A robot's turret may swing a full turn, and must then be held from about 1° past either end on. A fixed stop would cost part of the turn, so this part has to give way and then hold, from both sides.

Datum: the axis of its 24.96 mm pivot pin, which lies radially in the base.
- The pin crosses a slot 27 mm wide, whose floor is 29 mm below the axis.
- Two upright crash buffers, 60 mm across, stand 74 mm to each side. Their tops are 19 mm above the axis, and each pushes back with up to 160 kN while it crushes by up to 24 mm. They are changed after a crash.
- A tooth on the turret passes overhead on a 220 mm radius. It is 25 mm thick and 22 wide at its tip, 110 mm above the axis. Its flanks widen upward at 26° from vertical.
- Above 160 mm the turret's rim sweeps.

Dusty, unlubricated, rarely used; 400 a year.

The part is a symmetrical rocker: a blade for the tooth to push and a foot on each side for the buffers. It tips 18° either way. Most of it lies above the pivot, so it falls over and waits on the side where the tooth left it.

When a foot lands flat, the blade's 8° taper and the 18° tilt add up to the tooth's 26°, so the two meet on a face. The tooth is then about 5 mm past the pivot, or 1.2°. From full speed the buffer crushes by its 24 mm, and the turret comes to rest about 12° past the end.

The buffer's 160 kN at 74 mm, over a lever of 117 mm, puts about 100 kN on the blade. At its 41 mm root that bends it with 100,000 × 22 / (25 × 41² / 6), about 310 MPa. S355 plate, 25 mm thick, yields at 345 and just carries this.

With the buffer crushed, the rocker has tipped to about 35°. Its toe then bears 82 mm out, and the tooth's tip bears on the blade at a lever of 121 mm, 26 mm above the root. That is 160 × 82 / 121, or 108 kN, and about 400 MPa at the root. The blade's skin yields and it may stay a little bent, but it holds: the section folds only at 1.5 × 345, about 520 MPa. So the rocker must be changed with the buffers after a crash.

The plate leaves 1 mm on each side in the slot.

The outline is laser cut, the 25 mm bore reamed in a jig, and the part zinc plated. Its rounded underside lies 27 mm below the axis and reaches 27.8 mm as it tips, which leaves 1.2 mm over the slot's floor. At 28 mm it would clear the floor by only 0.3 mm, and laser cutting in 25 mm plate strays by more.

The model, in build123d:

```python
"""Stop rocker."""

import math
from build123d import *

X, Y, Z = Vector(1, 0, 0), Vector(0, 1, 0), Vector(0, 0, 1)


def seat(origin, way, across=None):
    """A place on a face: its z points out of the metal."""
    return Plane(origin, (Y if abs(way.X) > 0.9 else X) if across is None else across, way)


def spots(place, *points):
    return [Plane(place.from_local_coords((u, v, 0)), place.x_dir, place.z_dir) for u, v in points]


def grid(place, wide, high):
    return spots(place, *sorted({(i * wide / 2, j * high / 2) for i in (-1, 1) for j in (-1, 1)}))


def several(places):
    return places if isinstance(places, list) else [places]


FOOT_T = 26
STOP_R = 220
STOP_T = 25
STOP_PIVOT_D = 25
ROCKER_SWING = 18
STOP_AXIS = seat((0, STOP_R, 55), Y, -X)
BASE_BUFFERS = grid(seat((0, STOP_R, FOOT_T), Z), 148, 0)
BUFFER_H = 48


def rounded(corners):
    """A face from corners (u, v) or (u, v, radius)."""
    points, joints = [Vector(*c[:2]) for c in corners], []
    for k, (corner, here) in enumerate(zip(corners, points)):
        radius = corner[2] if len(corner) > 2 else 0
        a, b = (points[k - 1] - here).normalized(), (points[(k + 1) % len(points)] - here).normalized()
        half = math.radians(a.get_angle(b)) / 2
        leg = radius / math.tan(half)
        joints.append([here + a * leg, here + (a + b).normalized() * (radius / math.sin(half) - radius), here + b * leg] if radius else [here])
    edges = []
    for joint, following in zip(joints, joints[1:] + joints[:1]):
        edges += [Edge.make_three_point_arc(*joint)] if len(joint) > 1 else []
        edges += [Edge.make_line(joint[-1], following[0])] if (joint[-1] - following[0]).length > 1e-6 else []
    shape = Face(Wire(edges))
    return shape if shape.normal_at().Z > 0 else rounded(corners[::-1])


def rods(places, d, z0, z1):
    return [Solid.make_cylinder(d / 2, z1 - z0, p.offset(z0)) for p in several(places)]


def remove(solids):
    add(solids, mode=Mode.SUBTRACT)


def make_stop_rocker():
    """The swivel's trailing stop: the turret's tooth throws its blade over, a foot lands on either buffer, and the turret is held from a degree past each end of the full turn. It is drawn lying flat: z runs along the pivot's axis, and y points up"""
    rise, reach = BASE_BUFFERS[1].origin.Z + BUFFER_H - STOP_AXIS.origin.Z, BASE_BUFFERS[1].origin.X
    heel, toe, instep = (Vector(reach + u, rise + v).rotate(Axis.Z, ROCKER_SWING) for u, v in ((-40, 0), (14, 0), (14, 30)))
    # The underside swings past the slot's floor, 29 below the axis, with 1.2 to spare for the laser cut
    half = [(24, -27, 22), (heel.X, heel.Y, 5), (toe.X, toe.Y, 12), (instep.X, instep.Y, 8), (20.5, 99, 12), (15, 138, 8)]
    with BuildPart() as p:
        extrude(rounded(half + [(-c[0], *c[1:]) for c in half[::-1]]), STOP_T)
        remove(rods(Plane.XY, STOP_PIVOT_D, -0.5, STOP_T + 0.5))  # reamed
    return p.part


result = make_stop_rocker()
```
